One of two sliding fingers that carry a gripper's jaws. Datum: the floor of the guide channel for z; for x, the face that the jaw bolts to, positive away from the other finger.

- Guide channel 18 mm wide, 7 mm deep. Two rows of seven 4 mm balls, centres at y ±8.25, z 4; each row shifts 5.5 mm along the finger.
- A plate 1 mm thick closes each end of the rows, with two M2.5 screws 7 mm apart at z 7.5.
- Drive: a 7.96 mm ball tip at x 1.5, rising to z 6.5.
- Jaw screws: M6 along x at z 21 and z 35. The tip is at z 41.
- Closed, the other finger's half begins at x -13.
- At z 31.5: 360 N along x, or 720 N if the other finger runs free. Also 343 N downward and 6 N m about x.
- Clean, dry air; greased once.
- 4,000 a year.

Ball tracks call for a hard steel: stainless steel 420 at 54 HRC. Cut from bar, this upside-down T would waste about half the metal, so it is investment cast with its tracks, drilled and tapped soft, hardened and ground.

The foot is 34.6 mm long. Seven balls take 28 mm and their shift 5.5 mm, which leaves 1.1 mm. It is 15 mm wide and 11 mm high.

Each track is a gothic arch touched at 45 degrees, so the two rows carry load in every direction across the travel. If the other finger runs free, an end ball may carry about 400 N; that is to be tested for dents.

The post is 12 x 15 mm, which gives the M6 screws 12 mm of metal. At its root 720 x 20/360 = 40 MPa.

The drive socket is 8 mm wide and 8 mm deep, open below, so the tip pushes close to track height and tilts the finger little.

CAD program (build123d, mm):

```python
"""Finger. Origin: on the underside, below the middle of the post, which is x 6, z 0.5 in the brief; +X points outward."""

import math
from build123d import *

BASE = (Align.CENTER, Align.CENTER, Align.MIN)
SIDES = (-1, 1)
EDGE = 0.3  # broken edges
ROOT_R = 0.5  # inside corners of hardened pieces
DRILL_POINT = 140
PITCH = {2.5: 0.45, 4: 0.7, 5: 0.8, 6: 1.0}  # ISO metric coarse
TAP_DRILL = {2.5: 2.05, 4: 3.3, 5: 4.2, 6: 5.1}
MOUTH = 0.3  # chamfer at a tapped or reamed hole
WAY_W = 18
BALL_D = 4
TRACK_Z = 76
ARCH_R, CONTACT_ANGLE = 0.53 * BALL_D, 45  # gothic arch: a ball touches two flanks of each track, without play
ARCH_LIP_R = 0.2  # where a flank meets the wall
GREASE_W, GREASE_DEPTH = 1.5, 0.3  # the groove between two flanks; its depth counts from the ball
TRACK_MOUTH = 0.5  # lead-in for the balls at both ends of each track
HEIGHT, GAP_OPEN, TRAVEL = 113, 48, 11
POST_W, FINGER_T, FOOT_L = 12, 15, 34.6
FINGER_Z, FOOT_H = 72.5, 11
JAW_M, JAW_FROM_TIP, JAW_PITCH = 6, 6, 14  # M6 x 1 for the jaws
SOCKET_D, SOCKET_DEPTH = 8, 8
FINGER_H = HEIGHT - FINGER_Z
FINGER_X = (GAP_OPEN + POST_W) / 2
TRACK_Y, TRACK_H = (WAY_W + FINGER_T) / 4, TRACK_Z - FINGER_Z
JAW_HOLES = [FINGER_H - JAW_FROM_TIP - k * JAW_PITCH for k in range(2)]
PLATE_HOLE_D = 3.8
SCREW_M = 2.5
SCREW_Y = 3.5
SCREW_H = 7
SCREW_THREAD = 5.5
SCREW_MOUTH = (PLATE_HOLE_D - SCREW_M) / 2  # the finger's countersink clears the head's cone, so that the head bears on the plate
SHAFT_X = 20
SOCKET_X = SHAFT_X + TRAVEL / 2 - FINGER_X  # from the middle of the post


def point_length(d):
    """The length of a drill's point."""
    return d / 2 / math.tan(math.radians(DRILL_POINT / 2))


def core_depth(m, thread):
    """A blind hole is drilled three pitches deeper than its thread."""
    return thread + 3 * PITCH[m]


def turned(outline):
    """The solid that an outline of (radius, z) sweeps about Z."""
    with BuildPart() as solid:
        with BuildSketch(Plane.XZ):
            with BuildLine():
                Polyline(outline, close=True)
            make_face()
        revolve(axis=Axis.Z)
    return solid.part


def mouth(d, size=MOUTH):
    """The countersink that chamfers a hole or track which runs in along +Z."""
    return turned([(0, 0), (d / 2 + size, 0), (0, d / 2 + size)])


def blind_hole(d, depth, drill, drilled):
    """A hole along +Z: chamfer, full diameter, the drilling under it and the drill's point."""
    return turned([(0, 0), (d / 2 + MOUTH, 0), (d / 2, MOUTH), (d / 2, depth), (drill / 2, depth), (drill / 2, drilled), (0, drilled + point_length(drill))])


def tapped_hole(m, thread):
    return blind_hole(m, thread, TAP_DRILL[m], core_depth(m, thread))


def into(way, *points):
    """Places on a face, with +Z pointing into the metal."""
    return [Plane(origin=p, z_dir=way).location for p in points]


def gothic_arch(stock=0):
    """The section of one track about its balls' centre, with +X into the metal. Each flank's centre lies beyond the ball's, on the line of contact."""
    wall = WAY_W / 2 - TRACK_Y - stock
    with BuildSketch() as arch:
        for s, mode in zip(SIDES, (Mode.ADD, Mode.INTERSECT)):
            with PolarLocations(ARCH_R - BALL_D / 2, 1, 180 + s * CONTACT_ANGLE):
                Circle(ARCH_R - stock, mode=mode)
        with Locations((wall, 0)):  # the air in front of the wall
            Rectangle(BALL_D, BALL_D + 2 * ARCH_LIP_R, align=(Align.MAX, Align.CENTER))
        lips = arch.vertices().filter_by(lambda v: math.isclose(v.X, wall) and abs(v.Y) < BALL_D / 2)
        fillet(lips, ARCH_LIP_R + stock)
        RectangleRounded(BALL_D + 2 * GREASE_DEPTH, GREASE_W, ARCH_LIP_R)
        split(bisect_by=Plane.YZ)
    return arch.sketch


def track_pair(height, way, stock=0):
    """The section of two ball tracks at that height, sunk outward (way 1) or inward (-1)."""
    with BuildSketch(Plane.YZ) as tracks:
        with Locations(*[Pos(s * TRACK_Y, height) * Rot(Z=90 - 90 * s * way) for s in SIDES]):
            add(gothic_arch(stock))
    return tracks.sketch


def track_ends(length, height):
    return [place for end in SIDES for place in into((-end, 0, 0), *[(end * length / 2, s * TRACK_Y, height) for s in SIDES])]


def finger_profile():
    """The inverted T of foot and post."""
    with BuildSketch() as profile:
        Rectangle(FOOT_L, FOOT_H, align=(Align.CENTER, Align.MIN))
        Rectangle(POST_W, FINGER_H, align=(Align.CENTER, Align.MIN))
        fillet(profile.vertices().sort_by_distance((0, FOOT_H, 0))[:2], ROOT_R)
    return profile.sketch


with BuildPart() as finger:
    extrude(Plane.XZ * finger_profile(), amount=FINGER_T / 2, both=True)
    flanks = finger.faces().filter_by(Axis.Y).edges()
    chamfer(flanks + finger.edges().filter_by(Axis.Y).group_by(Axis.Z)[-1], EDGE)
    extrude(track_pair(TRACK_H, -1), amount=FOOT_L, both=True, mode=Mode.SUBTRACT)
    with Locations(*track_ends(FOOT_L, TRACK_H)):
        add(mouth(BALL_D, TRACK_MOUTH), mode=Mode.SUBTRACT)
    with Locations((SOCKET_X, 0)):  # socket for the lever's tip
        Cylinder(SOCKET_D / 2, SOCKET_DEPTH, align=BASE, mode=Mode.SUBTRACT)
        add(mouth(SOCKET_D), mode=Mode.SUBTRACT)
    fillet(finger.edges().filter_by(GeomType.CIRCLE).filter_by(lambda e: math.isclose(e.arc_center.Z, SOCKET_DEPTH)), ROOT_R)
    with BuildSketch(Plane.YZ):  # jaw threads
        with Locations(*[(0, h) for h in JAW_HOLES]):
            Circle(JAW_M / 2)
    extrude(amount=POST_W, both=True, mode=Mode.SUBTRACT)
    for end in SIDES:
        with Locations(*into((-end, 0, 0), *[(end * POST_W / 2, 0, h) for h in JAW_HOLES])):
            add(mouth(JAW_M), mode=Mode.SUBTRACT)
        with Locations(*into((-end, 0, 0), *[(end * FOOT_L / 2, s * SCREW_Y, SCREW_H) for s in SIDES])):
            add(tapped_hole(SCREW_M, SCREW_THREAD), mode=Mode.SUBTRACT)
            add(mouth(SCREW_M, SCREW_MOUTH), mode=Mode.SUBTRACT)

result = finger.part
```
